- Purpose: joins the tube of a robot's upper arm to the shoulder joint's housing.
- Datum: the mouth of the housing's socket. The tube lies on the positive side.
- Socket: 130 mm bore, 14 deep. Eight radial M5 countersunk screws come in 6.75 inside the mouth. A rubber band 146 mm across covers them.
- Tube: aluminium, 108 mm outside and 103 inside, starting at +5. It has two opposite 4 mm cross holes 15 mm from its end, which set the arm's axes parallel. They run parallel to the shoulder joint's axis, each midway between two of the eight evenly spaced screws, 22.5° from either.
- Load: up to 770 N·m, as bending or as twist, when a brake slips.
- A wire bundle of 6.3 mm runs through the middle.
- Rain must not enter at the socket.
- Needed: 40 a year.

The ring steps from a 130 mm socket down to a 103 mm tube, so it is turned from thick 6061 tube.

On the tube side a plug 102.8 mm across and 30 long leaves 0.1 mm for structural epoxy. At 770 N·m the bond sees 1.5 MPa in twist and 3.1 in bending, which is little for epoxy. The plug's 3 mm wall carries 770,000 / 22,800 = 34 MPa. Two reamed 4 mm holes at +20 take pins that hold the angle while the glue sets.

On the socket side the spigot is 129.9 mm across with a 10 mm wall, thick enough for the M5 threads. It is 13.7 long, 0.3 short of the floor, so the ring seats on its lip alone and sits square. A groove just inside the mouth takes a 1.5 mm O-ring.

The lip is 146 mm across, level with the rubber band, and chamfered 3 mm toward the tube. Spigot and plug stay free of paint.

The model, in build123d:

```python
"""Shoulder end ring."""

import math
from collections import namedtuple
from build123d import *

UPPER_TUBE_D = 108
TUBE_WALL = 2.5
RING_LIP = 5
RING_PLUG, PLUG_WALL, LINK_PIN = 30, 3, (4, 6)  # an end ring is bonded into its tube, and clocked by two flush pins
SPIGOT_RELIEF = 0.3  # an end ring seats on its lip alone: its spigot stops short of the socket's floor
LEAD = 0.5
SLIP = 0.1
BAND = 1.6
Socket = namedtuple("Socket", "name neck spigot grip band wall screw length count cord")
LARGE_SOCKET = Socket("Large", 146, 130, 14, 13.5, 10, 5, 16, 8, 1.5)
PITCH = {2.5: 0.45, 3: 0.5, 4: 0.7, 5: 0.8, 6: 1, 8: 1.25, 10: 1.5}
CUT = Mode.SUBTRACT
Drilling = namedtuple("Drilling", "at along d depth tap thread sink ream pitch", defaults=(0, 0, 0, False, 0))
Groove = namedtuple("Groove", "d z wide")


def polar(d, angle, z=0):
    return (d / 2 * math.cos(math.radians(angle)), d / 2 * math.sin(math.radians(angle)), z)


def spaced(count, first=0.5):
    return [360 * (k + first) / count for k in range(count)]


def tapped(at, along, m, thread):
    return Drilling(at, along, round(m - PITCH[m], 2), round(thread + 2 * PITCH[m] + 0.3 * m, 1), m, thread)


def reamed(at, along, d, deep):
    return Drilling(at, along, d, round(deep + 0.3 * d + 0.6, 1), ream=True)


def drill(holes):
    """Takes these holes out of the part that is being built."""
    tools = []
    for h in holes:
        r, cone = h.d / 2, h.depth - 0.3 * h.d
        mouth = [(h.tap / 2, 1), (h.tap / 2, -h.thread), (r, -h.thread)] if h.tap else [(h.sink / 2 + 0.3, 0.3), (r, r - h.sink / 2)] if h.sink else [(r, 1)]
        section = Face(Wire.make_polygon([(x, 0, z) for x, z in [(0, mouth[0][1]), *mouth, (r, -cone), (0, -h.depth)]]))
        tools.append(Plane(h.at, z_dir=-Vector(h.along)) * Solid.revolve(section, 360, Axis.Z))
    add(tools, mode=CUT)


def chamfered(*corners):
    """The points of a profile; a third number breaks that corner."""
    points = []
    for a, b, c in zip(corners[-1:] + corners, corners, corners[1:] + corners[:1]):
        points += [tuple(b[i] + (n[i] - b[i]) * b[2] / math.dist(n[:2], b[:2]) for i in (0, 1)) for n in (a, c)] if len(b) > 2 else [b]
    return points


def outline(corners, plane=Plane.XY):
    """A face inside these corners; a third number rounds that corner."""
    corners, marks = list(corners), []
    for a, b, c in zip(corners[-1:] + corners, corners, corners[1:] + corners[:1]):
        p = Vector(b[:2])
        u, v = (Vector(a[:2]) - p).normalized(), (Vector(c[:2]) - p).normalized()
        half = math.radians(u.get_angle(v)) / 2
        marks.append([p + u * (b[2] / math.tan(half)), p + (u + v).normalized() * (b[2] / math.sin(half) - b[2]), p + v * (b[2] / math.tan(half))] if len(b) > 2 else [p])
    edges = []
    for here, following in zip(marks, marks[1:] + marks[:1]):
        edges += [Edge.make_three_point_arc(*here)] if len(here) > 1 else []
        edges.append(Edge.make_line(here[-1], following[0]))
    return plane * Face(Wire(edges))


def turned(profile):
    """The half section (radius, z) of a round piece."""
    return outline(profile, Plane.XZ)


def cut_groove(g):
    revolve(turned([(g.d / 2, g.z), (g.d / 2 + 2, g.z), (g.d / 2 + 2, g.z + g.wide), (g.d / 2, g.z + g.wide)]), Axis.Z, mode=CUT)


def round_piece(profile, holes=(), groove=None):
    with BuildPart() as part:
        revolve(turned(profile), Axis.Z)
        if groove:
            cut_groove(groove)
        if holes:
            drill(holes)
    return part.part


def radial(socket):
    """The screws of a socket whose mouth is at the origin and looks up: each frame stands on the band's seat, z outward."""
    return [Rot(0, 0, a) * Pos(socket.neck / 2 - BAND, 0, -socket.band / 2) * Rot(0, 90, 0) for a in spaced(socket.count)]


def point(frame, x=0, y=0, z=0):
    return tuple(round(v, 4) + 0 for v in (frame * Pos(x, y, z)).position)


def way(frame, x=0, y=0, z=0):
    return tuple(round(v, 6) + 0 for v in (frame * Pos(x, y, z)).position - frame.position)


def spigot_holes(socket, mouth):
    wall = (socket.neck - socket.spigot) / 2 - BAND
    return [tapped(point(mouth * at, z=-wall), way(mouth * at, z=-1), socket.screw, socket.wall + 2) for at in radial(socket)]


def spigot_groove(socket, mouth):
    """Just inside the socket's mouth, ahead of the screws; it squeezes the cord by a fifth."""
    return Groove(socket.spigot - 1.6 * socket.cord, mouth - 0.7 - 1.4 * socket.cord, 1.4 * socket.cord)


def plug_size(tube):
    """It leaves a bond line of 0.1."""
    return tube - 2 * TUBE_WALL - 0.2


def end_ring_profile(socket, tube):
    """The spigot below z = 0, the lip that shows, and the plug that is bonded into the tube."""
    r, plug, bore, top = (socket.spigot - SLIP) / 2, plug_size(tube) / 2, socket.spigot / 2 - socket.wall, RING_LIP + RING_PLUG
    edge, ledge, end = min((socket.neck - tube) / 2, RING_LIP - 1.5), RING_LIP if bore < plug - PLUG_WALL else -2, SPIGOT_RELIEF - socket.grip
    return chamfered((bore, end, LEAD), (r, end, 0.8), (r, 0), (socket.neck / 2, 0), (socket.neck / 2, RING_LIP, max(edge - 0.5, 0.3)), (plug, RING_LIP),
                     (plug, top, 1), (plug - PLUG_WALL, top, LEAD), (plug - PLUG_WALL, ledge), (bore, ledge))


def pin_holes(d, z):
    """Parallel to the axis of the joint."""
    return [reamed(polar(d, a, z), polar(-2, a), LINK_PIN[0], PLUG_WALL + 1.5) for a in spaced(2, 0)]


def end_ring_holes(socket, tube):
    """Threads and pin holes come from one jig."""
    return [*spigot_holes(socket, Location()), *pin_holes(plug_size(tube), RING_LIP + RING_PLUG / 2)]


socket = LARGE_SOCKET
tube = UPPER_TUBE_D

result = round_piece(end_ring_profile(socket, tube), end_ring_holes(socket, tube), spigot_groove(socket, 0))
```
